Please design the soft part at each end of an air cylinder's tube; we need 2,400 a year. It seals the tube to the end block, centres the two, stops the piston and cages a floating O-ring.

Zero is the floor of the block's recess, 54 mm wide and 2 mm deep. The tube's face comes down at 2 mm, metal to metal; its bore is 50.03 mm, with a mouth bevelled to 51.2 mm. The 49 mm piston must stop at 7 mm. Its 25 mm spigot passes through the middle.

The O-ring, 24.7 x 3.5 mm, lies round the spigot. It needs 1 mm of axial float. When it rests on the floor, trapped air must still reach a 2.5 mm hole in the floor, 18.8 mm from the axis, at whatever angle the part is fitted. When it lifts, supply air must pass round it and spread over the piston.

Air is at up to 10 bar, surroundings at -29 to +82 °C.

TPU is soft enough to seal and tough enough to be struck, and at 2,400 a year a simple open and shut mould pays. The plug, the cored back and the ribs have 1° of draft, and nothing is undercut.

The rim is 1 mm thick with a 1.3 mm bead above and a 0.2 mm bead below. The tube squeezes these 2.5 mm to 2, or 20%. The rim is 0.3 mm oversize in the recess. The plug is 0.3 mm oversize at its root, and its draft leaves 0.23 to 0.13 mm where it grips the bore, so they centre the tube without play at assembly.

The back is cored out to 41 mm diameter and 4.5 mm deep, which gives the 3.5 mm O-ring its float. Eight ribs centre the ring at 32.8 mm. They end 1 mm above the floor, so an open gallery reaches the block's hole at any angle.

Four windows, together about 92 mm², pass air both ways. Each opens into a channel 4.5 mm wide and 1 mm deep across the landing face, which leaves four pads for the piston.

The part in FreeCAD (millimetres):

```python
"""Impact seal. The back, z = 0, lies in the block's recess; the piston lands on the four pads."""

import math
import FreeCAD as App
import Part
from FreeCAD import Vector

BORE = 50
STROKE = 100
EDGE = 0.5  # edge break
TUBE_L = 136
RAW_BORE = BORE + 0.03  # the hard anodising closes it to 50 H8
PISTON_L = 26
RECESS_D, RECESS_DEPTH = 54, 2
TIGHT = 0.3  # rim over the recess, and the plug's root over the bore: the seal centres the tube without play
RIM_D, PLUG_D, RIM_T, DRAFT = RECESS_D + TIGHT, RAW_BORE + TIGHT, 1, 1
BEAD_D, BEAD_W, BEAD_H, BEAD_FLANK = 52.8, 1.2, 1.3, 75  # the air presses it into the joint
BACK_BEAD_W, BACK_BEAD_H = 1, 0.2  # under it, on the recess's floor; the tube squeezes the two from 2.5 to 2
BUMPER = (TUBE_L - PISTON_L - STROKE) / 2  # how far it reaches into the tube
IMPACT_H, IMPACT_BORE, CHANNEL_W, CHANNEL_DEPTH = RECESS_DEPTH + BUMPER, 26.5, 4.5, 1
CAGE_D = 32.8
CAGE_DEPTH = 4.5
GALLERY_D, CAGE_RIBS, CAGE_RIB_W, CAGE_RIB_H = 41, 8, 2, 3.5  # the ribs end short of the block: its cushion hole is open at any angle
WINDOW_AT, WINDOW_L, WINDOW_W, WINDOW_R = 18, 4, 6, 1  # pass the air both ways, so that it doesn't lift the seal
NEEDLE_X = 9
BLEED_Y = 16.5
BLEED_ANGLE = math.degrees(math.atan2(BLEED_Y, NEEDLE_X))

ORIGIN, Z = Vector(0, 0, 0), Vector(0, 0, 1)


def tan(degrees):
    return math.tan(math.radians(degrees))


pad = IMPACT_H - CHANNEL_DEPTH
bead_top = BEAD_W / 2 - BEAD_H / tan(BEAD_FLANK)
back_bead_top = BACK_BEAD_W / 2 - BACK_BEAD_H  # 45 degree flanks
profile = [
    Vector(r, 0, z)
    for r, z in [
        (GALLERY_D / 2, 0),
        (BEAD_D / 2 - BACK_BEAD_W / 2, 0),
        (BEAD_D / 2 - back_bead_top, -BACK_BEAD_H),
        (BEAD_D / 2 + back_bead_top, -BACK_BEAD_H),
        (BEAD_D / 2 + BACK_BEAD_W / 2, 0),
        (RIM_D / 2, 0),
        (RIM_D / 2, RIM_T),
        (BEAD_D / 2 + BEAD_W / 2, RIM_T),
        (BEAD_D / 2 + bead_top, RIM_T + BEAD_H),
        (BEAD_D / 2 - bead_top, RIM_T + BEAD_H),
        (BEAD_D / 2 - BEAD_W / 2, RIM_T),
        (PLUG_D / 2, RIM_T),
        (PLUG_D / 2 - (pad - RIM_T) * tan(DRAFT), pad),
        (PLUG_D / 2 - CHANNEL_DEPTH, IMPACT_H),
        (IMPACT_BORE / 2 + EDGE, IMPACT_H),
        (IMPACT_BORE / 2, pad),
        (IMPACT_BORE / 2, CAGE_DEPTH),
        (GALLERY_D / 2 - CAGE_DEPTH * tan(DRAFT), CAGE_DEPTH),
    ]
]
seal = Part.Face(Part.makePolygon(profile + profile[:1])).revolve(ORIGIN, Z, 360)

# ribs that centre the O-ring and stiffen the pads
rib_x = CAGE_D / 2 + CAGE_RIB_W / 2  # centre of the round end
rib_z = CAGE_DEPTH - CAGE_RIB_H
root = CAGE_RIB_W / 2
tip = root - CAGE_RIB_H * tan(DRAFT)
section = [
    Vector(rib_x, -tip, rib_z),
    Vector(rib_x, tip, rib_z),
    Vector(rib_x, root, CAGE_DEPTH),
    Vector(rib_x, -root, CAGE_DEPTH),
]
web = Part.Face(Part.makePolygon(section + section[:1])).extrude(Vector(GALLERY_D / 2 + 1 - rib_x, 0, 0))
nose = Part.makeCone(tip, root, CAGE_RIB_H, Vector(rib_x, 0, rib_z), Z, 180).rotated(Vector(rib_x, 0, 0), Z, 90)
ribs = []
for i in range(CAGE_RIBS):
    angle = BLEED_ANGLE + (i + 0.5) * 360 / CAGE_RIBS
    ribs += [web.rotated(ORIGIN, Z, angle), nose.rotated(ORIGIN, Z, angle)]
seal = seal.multiFuse(ribs).removeSplitter()

# channels that spread the air over the piston
channel = Part.makeBox(RECESS_D, CHANNEL_W, CHANNEL_DEPTH, Vector(-RECESS_D / 2, -CHANNEL_W / 2, pad))
for angle in (BLEED_ANGLE, BLEED_ANGLE + 90):
    seal = seal.cut(channel.rotated(ORIGIN, Z, angle))

# a window in each channel
window = Part.makeBox(WINDOW_L, WINDOW_W, IMPACT_H, Vector(WINDOW_AT - WINDOW_L / 2, -WINDOW_W / 2, 0))
upright = [e for e in window.Edges if abs(e.Vertexes[0].Z - e.Vertexes[1].Z) > IMPACT_H / 2]
window = window.makeFillet(WINDOW_R, upright)
for i in range(4):
    seal = seal.cut(window.rotated(ORIGIN, Z, BLEED_ANGLE + i * 90))

result = seal.removeSplitter()
Part.show(result)
```
